The neutral of a 320 A meter socket passes through this bar, which also bonds it to the steel box and carries the ground wires.

All positions are along the bar's axis from the middle of the box. The bar lies on the back wall. Cable lugs bolt to M10 studs fixed in the bar at 81.5 left and 63.5 right. The studs have 11 mm ribbed necks, and their heads sit in wells in the wall. The left lug, 36 mm wide, has a rib 3 mm deep that starts 19.5 mm below the axis. It needs an edge to bear on when its wire screw is tightened.

The wall has M6 nuts at 37 left and 20 right. A ground lug with a 4 mm tang shares the left screw. It has a second 6.6 mm hole at 15 left and must not turn either. Make 15,000 a year.

Full neutral current sets the section. Copper of 25 x 5 mm carries 320 / 125 = 2.6 A/mm². Beside the 6.6 mm screw holes 92 mm² is left, which gives 3.5 A/mm²; I would not go narrower.

The left lug's rib needs an edge 19 mm below the axis, but the bar's own edge is at 12.5. Widening the whole bar would waste copper, so only the last 33 mm at the left end reaches down to 19.

The ground lug has one screw and could swing round it. A peg 6 mm across is half-sheared 2.5 mm up out of the bar, into the lug's second hole. It comes from the same die stroke and needs no extra piece.

Two 10.9 mm holes grip the studs' ribbed necks. The bar is a flat stamping, 178 mm long, tinned because aluminium lugs and the steel wall both touch it.

CAD program (CadQuery, mm):

```python
"""Neutral bar."""

import cadquery as cq

METER_X = 63.5
BAR_T = 5
BUS_W = 38
NEUTRAL_W = 25
NEUTRAL_STUDS = (-81.5, METER_X)
GROUND_SCREW_X = -37
GROUND_PEG_X = -15
BOND_SCREW_X = 20
GROUND_PEG = (6, 2.5)
STUD_NECK = (11, 3.5)
STUD_SEAT = STUD_NECK[0] - 0.1  # the neck's ribs bite in, so the stud neither turns nor backs out; drawn at their mean diameter

bar = (
    cq.Workplane("XY", origin=(sum(NEUTRAL_STUDS) / 2, 0, 0))
    .box(NEUTRAL_STUDS[1] - NEUTRAL_STUDS[0] + 2 * 16.5, NEUTRAL_W, BAR_T, centered=(True, True, False))
    .edges("|Z")
    .fillet(2.5)
)
tab = (
    cq.Workplane("XY", origin=(NEUTRAL_STUDS[0], -BUS_W / 2, 0))
    .box(2 * 16.5, BUS_W / 2, BAR_T, centered=(True, False, False))
    .edges("|Z")
    .fillet(2.5)
)
bar = bar.union(tab)  # reaches the left lug's rib

bar = (
    bar.faces(">Z")
    .workplane(origin=(0, 0, 0))
    .pushPoints([(x, 0) for x in NEUTRAL_STUDS])
    .hole(STUD_SEAT)
    .faces(">Z")
    .workplane(origin=(0, 0, 0))
    .pushPoints([(GROUND_SCREW_X, 0), (BOND_SCREW_X, 0)])
    .hole(2 * 3.3)
)

# a half-sheared peg keeps the ground lug from turning
bar = (
    bar.faces(">Z")
    .workplane(origin=(GROUND_PEG_X, 0, 0))
    .circle(GROUND_PEG[0] / 2)
    .extrude(GROUND_PEG[1])
    .faces("<Z")
    .workplane(origin=(GROUND_PEG_X, 0, 0))
    .circle(GROUND_PEG[0] / 2)
    .cutBlind(-GROUND_PEG[1])
)

result = bar
```
